Two plastic drain trunks run through a small boat, and at each of their four ends a flange of 52 x 36 mm is bedded in sealant behind a formed plastic skin 2.4 mm thick. Four M4 x 10 button-head screws, on a pattern of 38 x 22 mm round the 24 mm bore, pull the skin against the flange; the threaded inserts start right behind the skin and are 6 mm long. Design what goes under the screw heads to press the skin down evenly all round. The trunks lean 42 degrees from square to their flanges; soft hoses pass through the bore and rub as the boat moves. Always wet, sometimes brackish; 240 a year.

Four screw heads alone would dimple the soft skin and leave the sealant thick between them. One stiff plate over the whole flange spreads their pull, so I give it the flange's outline, 52 x 36 mm with 8 mm corners.

It is 1.5 mm stainless 316, laser-cut and passivated, since it stays wet. With the 2.4 mm skin that leaves 6.1 mm of screw, enough to fill the 6 mm insert.

The hole is 26 mm, so its edge stands 1 mm back from the bore. That doesn't keep the hoses off the steel: in a trunk that leans 42 degrees, a hose moves 1.5 x tan 42° = 1.35 mm sideways within the plate's thickness, 0.35 mm more than the setback, and rubs on the plate's outer edge. Tumbling takes the burr off but leaves that edge nearly square, so a corner-rounding cutter gives the hole's edge a radius of 0.5 mm on both faces before the plate is passivated. The web beside the hole is 5 mm wide, and each 4.5 mm screw hole has at least 4.3 mm of steel around it.

The plate is the same both ways round, so it can't be fitted wrongly.

CAD program (build123d, mm):

```python
"""Scupper ring."""

from build123d import *

SCUPPER_FLANGE, SCUPPER_R, SCUPPER_RING = (52, 36, 11), 8, (26, 1.5)  # each end is bedded in sealant, and a steel ring with four screws clamps the skin to it
SCUPPER_BOLTS = [(a * 19, b * 11) for a in (-1, 1) for b in (-1, 1)]
CLEAR = {2: 2.2, 2.9: 3.2, 3: 3.4, 3.5: 4, 4: 4.5, 6: 6.6}

hole, thick = SCUPPER_RING
with BuildPart() as ring:
    with BuildSketch():
        RectangleRounded(*SCUPPER_FLANGE[:2], SCUPPER_R)
        Circle(hole / 2, mode=Mode.SUBTRACT)
        with Locations(SCUPPER_BOLTS):
            Circle(CLEAR[4] / 2, mode=Mode.SUBTRACT)
    extrude(amount=thick)
    fillet(ring.edges().sort_by(SortBy.LENGTH)[-2:], 0.5)  # the hole's edge on both faces, where the hoses rub

result = ring.part
```
